- Larger wheel of the spur pair between a servo motor and a robot joint's reducer.
- Datum: outer face of a lid, flush with a ball bearing whose inner ring is 21.7 across.
- Shaft end: 16.033 across, from 0 to 21, with a 5 mm key.
- Motor pinion: module 1.5, 27 teeth, 20° pressure angle, from 4 to 22, on an axis 54 mm away.
- Pocket around the wheel: 76 across and 25 deep.
- Peak torque 37 N m, reversing; speed up to 2,400 rpm.
- Grease-filled and closed; no adjustment after assembly.
- 96 a year.

The axis distance and the pinion leave 45 teeth of module 1.5, which gives a 5:3 reduction. The tips reach 70.5 mm and clear the pocket by 2.7 mm.

Teeth 16 mm wide lie inside the pinion's 18 mm, so 1 mm of axial error costs no contact. The tooth force is 37/0.03375 = 1.1 kN, and bending at the root is about 115 MPa. Constant reversing and no later adjustment call for hard flanks, so I hob the wheel in 16MnCr5, carburise it and grind the bore.

A collar 20 mm across and 5 mm long sets the teeth off the lid. It touches only the bearing's inner ring. The keyway cuts through this thin collar, so the toothed part takes the torque.

The bore is 16 mm, 0.033 mm under the shaft. Warmed and pressed on, the wheel holds about 150 N m by friction before the keyway's share is taken off. The key is only a reserve.

The model, in build123d:

```python
"""Crank wheel. z = 0 is the toothed face, 21 mm off the lid; z runs toward the lid, and the collar ends on the bearing at z = 21."""

import math
from collections import namedtuple
from build123d import *

Z = Vector(0, 0, 1)
CUT = Mode.SUBTRACT


def polar(r, angle, centre=(0, 0)):
    return centre[0] + r * math.cos(math.radians(angle)), centre[1] + r * math.sin(math.radians(angle))


def corners(us, vs):
    return [(us[0], vs[0]), (us[1], vs[0]), (us[1], vs[1]), (us[0], vs[1])]


def both(*values):
    return sorted(sign * v for v in values for sign in (-1, 1))


KEYWAY = {12: (4, 7.8), 14: (5, 9.3), 16: (5, 10.3), 22: (6, 13.8), 32: (10, 19.3)}  # DIN 6885 by bore: width, depth from the axis
LEAD_IN = 0.5
PRESSURE_ANGLE, BACKLASH = math.radians(20), 0.07  # the backlash is a share of the module, on each wheel
Gear = namedtuple("Gear", "module teeth width bore hub hub_length backlash", defaults=(0, 0, BACKLASH))
CRANK_WHEEL = Gear(1.5, 45, 16, 16, 20, 5)


def outline(points, radius=0.0):
    with BuildSketch() as sketch:
        Polygon(*(points if sum(a[0] * b[1] - a[1] * b[0] for a, b in zip(points, points[1:] + points[:1])) > 0 else points[::-1]), align=None)
        if radius:
            fillet(sketch.vertices(), radius)
    return sketch.sketch


def prism(points, depth, plane=Plane.XY, radius=0.0, draft=0.0, mode=Mode.ADD):
    return extrude(plane * outline(points, radius), depth, taper=draft, mode=mode)


def slab(xs, ys, zs, radius=0.0, draft=0.0, mode=Mode.ADD):
    return prism(corners(xs, ys), zs[1] - zs[0], Plane.XY.offset(zs[0]), radius, draft, mode)


def turned(profile, plane=Plane.XY, mode=Mode.ADD):
    """Revolves (diameter, z) points about the plane's normal."""
    return revolve(plane * (Plane.XZ * outline([(d / 2, z) for d, z in profile])), Axis(plane.origin, plane.z_dir), mode=mode)


def steps(start, *rounds, inside=False):
    """(diameter, z) points of a stepped round from z = start; rounds are (diameter, end). Every free edge gets a lead-in."""
    points, way = [], -1 if inside else 1
    for k, (d, end) in enumerate(rounds):
        free = [d and not (0 <= j < len(rounds) and way * (d - rounds[j][0]) < 4 * LEAD_IN) for j in (k - 1, k + 1)]
        points += [(d - way * 2 * LEAD_IN, start), (d, start + LEAD_IN)] if free[0] else [(d, start)]
        points += [(d, end - LEAD_IN), (d - way * 2 * LEAD_IN, end)] if free[1] else [(d, end)]
        start = end
    return points


def keyway(bore, start, end):
    slab((0, KEYWAY[bore][1]), both(KEYWAY[bore][0] / 2), (start, end), mode=CUT)


def half_tooth(gear, r):
    """Half the angle that an involute tooth spans at the radius r, and its pressure angle there, in radians."""
    pressure = math.acos(min(1, gear.module * gear.teeth / 2 * math.cos(PRESSURE_ANGLE) / r))
    return (math.pi / 2 - gear.backlash) / gear.teeth + math.tan(PRESSURE_ANGLE) - PRESSURE_ANGLE - math.tan(pressure) + pressure, pressure


def spur_teeth(gear, start=0.0, dedendum=1.25, addendum=1.0, mode=Mode.ADD):
    """The toothed rim; a tooth stands on +x."""
    pitch = gear.module * gear.teeth / 2
    root, tip = pitch - dedendum * gear.module, pitch + addendum * gear.module
    foot = max(root + 0.1, pitch * math.cos(PRESSURE_ANGLE))
    rising = [Vector(polar(r, -math.degrees(half_tooth(gear, r)[0]))) for r in (root, foot, pitch, tip)]
    falling = [Vector(p.X, -p.Y) for p in rising[::-1]]
    tooth = [Edge.make_line(*rising[:2]), Edge.make_three_point_arc(*rising[1:]), Edge.make_line(rising[3], falling[0]), Edge.make_three_point_arc(*falling[:3]),
             Edge.make_line(*falling[2:]), Edge.make_line(falling[3], rising[0].rotate(Axis.Z, 360 / gear.teeth))]
    rim = Wire([edge.rotate(Axis.Z, k * 360 / gear.teeth) for k in range(gear.teeth) for edge in tooth])
    extrude(Pos(0, 0, start) * Face(rim), gear.width, dir=Z, clean=False, mode=mode)


def gear_blank(gear, recess=None, toothed=True):
    """The turned blank, or the body under the teeth."""
    length, rim = gear.width + gear.hub_length, gear.module * (gear.teeth + (2 if toothed else -3))
    hub = [(gear.hub, gear.width), *steps(gear.width, (gear.hub, length))[2:]] * bool(gear.hub)
    return [(rim, 0), (rim, gear.width), *hub, *steps(0, *[recess] * bool(recess), (gear.bore, length), inside=True)[::-1]]


gear = CRANK_WHEEL
recess = None

length = gear.width + gear.hub_length
with BuildPart() as wheel:
    spur_teeth(gear)
    if gear.hub:
        turned(gear_blank(gear, recess, toothed=False))
    turned([(0, 0), *steps(0, *[recess] * bool(recess), (gear.bore, length), inside=True), (0, length)], mode=CUT)
    if gear.bore in KEYWAY:
        keyway(gear.bore, 0, length)

result = wheel.part
```
